- Four per robot, 400 a year: the arm joins a steering spindle to the upright leg that carries a driven wheel.
- Datum: steering axis and ground.
- Spindle flange: 54 across, underside at 308, M5 threads in six of seven equal places on a 43 circle; the inboard place is empty.
- Leg: 48 to 66 inboard, 90 wide, top at 298, M8 threads 57 inboard at ±17 and ±34.
- Room: tyre top at 290, fixed plate at 318.
- Two leads, 7 and 6 thick, cross from inboard of the leg into the spindle's bore. A thin guard must close their way toward the tyre.
- An 8 mm stop pin stands 40 inboard and reaches 3.5 into the plate.
- Load: 490 N up through the tyre's middle, under the axis, with 390 N sideways at the ground.
- Wet, gritty.

Only 28 mm lies between tyre and plate, so the arm is a flat bar, 19 thick, from 296 to 315. I mill it from 6061, because pocket, rebate and channel all need true depths.

The side force bends it with 390 × 0.305 = 119 N m. With the wheel load, a section 30 mm from the axis sees 134 N m. Counting 67 mm of width beside the lead channel gives 134,000 / (67 × 19² / 6) = 33 MPa.

A 7 mm deep pocket centres the spindle's flange. A 2 mm rebate seats the leg against a shoulder. The four M8 screws stand in one row over an 18 mm leg, so each sees about 147 / 0.009 / 4 = 4.1 kN.

The 16 mm channel runs in the underside through the gap in the screw circle, and two M3 threads beside it take the guard. The pin's hole is reamed 0.02 under size so that the pin cannot drop out. The outer end is round, 32 mm in radius.

CAD program (FreeCAD, mm):

```python
"""Leg arm."""

import math
import FreeCAD as App
import Part
from FreeCAD import Vector

PIN_TIGHT = 0.02  # off the reamed seat of an m6 pin that could drop out
PITCH = {3: 0.5, 4: 0.7, 5: 0.8, 6: 1, 8: 1.25}
CLEAR = {3: 3.4, 4: 4.5, 5: 5.5, 6: 6.6, 8: 9}
COUNTERBORE = {4: 8, 5: 10, 6: 11, 8: 14}


def sin(degrees):
    return math.sin(math.radians(degrees))


def cos(degrees):
    return math.cos(math.radians(degrees))


def circle_of(d, count, start=45):
    return [(d / 2 * cos(start + 360 * k / count), d / 2 * sin(start + 360 * k / count)) for k in range(count)]


def upright_edges(shape):
    return [e for e in shape.Edges if abs(e.tangentAt(e.FirstParameter).z) > 0.99]


def slab(x0, x1, y0, y1, z0, z1, radius=0):
    box = Part.makeBox(x1 - x0, y1 - y0, z1 - z0, Vector(x0, y0, z0))
    return box.makeFillet(radius, upright_edges(box)) if radius else box


def rod(d, z0, z1, points=((0, 0),)):
    return [Part.makeCylinder(d / 2, z1 - z0, Vector(x, y, z0)) for x, y in points]


def tap_blind(points, z, m, depth):
    """Tapped holes that go up from z."""
    return rod(m, z, z + depth, points) + rod(round(m - PITCH[m] + 0.01, 1), z, z + depth + 2 * PITCH[m], points)


LEG_IN, LEG_OUT, LEG_W = -66, -48, 90
ARM_Z, ARM_TOP, ARM_END_R, ARM_REBATE = 296, 315, 32, 2
ARM_SCREWS, ARM_SCREW_Z = [((LEG_IN + LEG_OUT) / 2, y) for y in (-34, -17, 17, 34)], 306.5
SPINDLE_Z = 308
SPINDLE_FLANGE_D = 54
SPINDLE_SCREWS = circle_of(43, 7, 180)[1:]
SPINDLE_SCREW_Z = 301.5
CHANNEL_W = 16
CHANNEL_TOP = 305.5
LEAD_GUARD_SCREWS = [(-41, -14), (-41, 14)]
CHANNEL_STEPS = [(LEG_IN - CHANNEL_W / 2, CHANNEL_TOP), (1 - SPINDLE_FLANGE_D / 2, SPINDLE_Z + 0.5)]  # inboard end, and height
STOP_R = 40
STOP_PIN = (8, 16)


def tangent_to(radius, point):
    """Where a line from a point at +x, +y touches a circle about the origin, on its +y side."""
    turn = math.degrees(math.atan2(point[1], point[0]) + math.acos(radius / math.hypot(*point)))
    return radius * cos(turn), radius * sin(turn)


def teardrop(radius, knee, end, z0, z1, corner):
    """A plate with a round end about the origin, which widens to the knee and runs on to x = end."""
    (tx, ty), (kx, ky) = tangent_to(radius, knee), knee
    points = [(tx, -ty), (kx, -ky), (end, -ky), (end, ky), (kx, ky), (tx, ty)]
    line = Part.makePolygon([Vector(x, y, z0) for x, y in points])
    arc = Part.Arc(Vector(tx, ty, z0), Vector(-radius, 0, z0), Vector(tx, -ty, z0)).toShape()
    plate = Part.Face(Part.Wire(line.Edges + [arc])).extrude(Vector(0, 0, z1 - z0))
    return plate.makeFillet(corner, [e for e in upright_edges(plate) if e.CenterOfMass.x > kx - 1])


def lead_channel(end, top):
    """The channel, from the steering axis inboard to x = end."""
    return slab(end, CHANNEL_W / 2, -CHANNEL_W / 2, CHANNEL_W / 2, ARM_Z, top, 5.5)


arm = teardrop(ARM_END_R, (-LEG_OUT - 6, LEG_W / 2), -LEG_IN, ARM_Z, ARM_TOP, 3)
arm = arm.rotated(Vector(0, 0, 0), Vector(0, 0, 1), 180)
arm = arm.cut(slab(LEG_IN, LEG_OUT, -LEG_W, LEG_W, ARM_Z, ARM_Z + ARM_REBATE))
cuts = rod(SPINDLE_FLANGE_D, SPINDLE_Z, ARM_TOP)
cuts += rod(CLEAR[5], ARM_Z, ARM_TOP, SPINDLE_SCREWS)
cuts += rod(COUNTERBORE[5], ARM_Z, SPINDLE_SCREW_Z, SPINDLE_SCREWS)
cuts += rod(CLEAR[8], ARM_Z, ARM_TOP, ARM_SCREWS)
cuts += rod(COUNTERBORE[8], ARM_SCREW_Z, ARM_TOP, ARM_SCREWS)
cuts += rod(STOP_PIN[0] - PIN_TIGHT, ARM_Z, ARM_TOP, [(-STOP_R, 0)])
cuts += [lead_channel(end, top) for end, top in CHANNEL_STEPS]
cuts += tap_blind(LEAD_GUARD_SCREWS, ARM_Z, 3, 9)
for tool in cuts:
    arm = arm.cut(tool)

result = arm.removeSplitter()
Part.show(result)
```
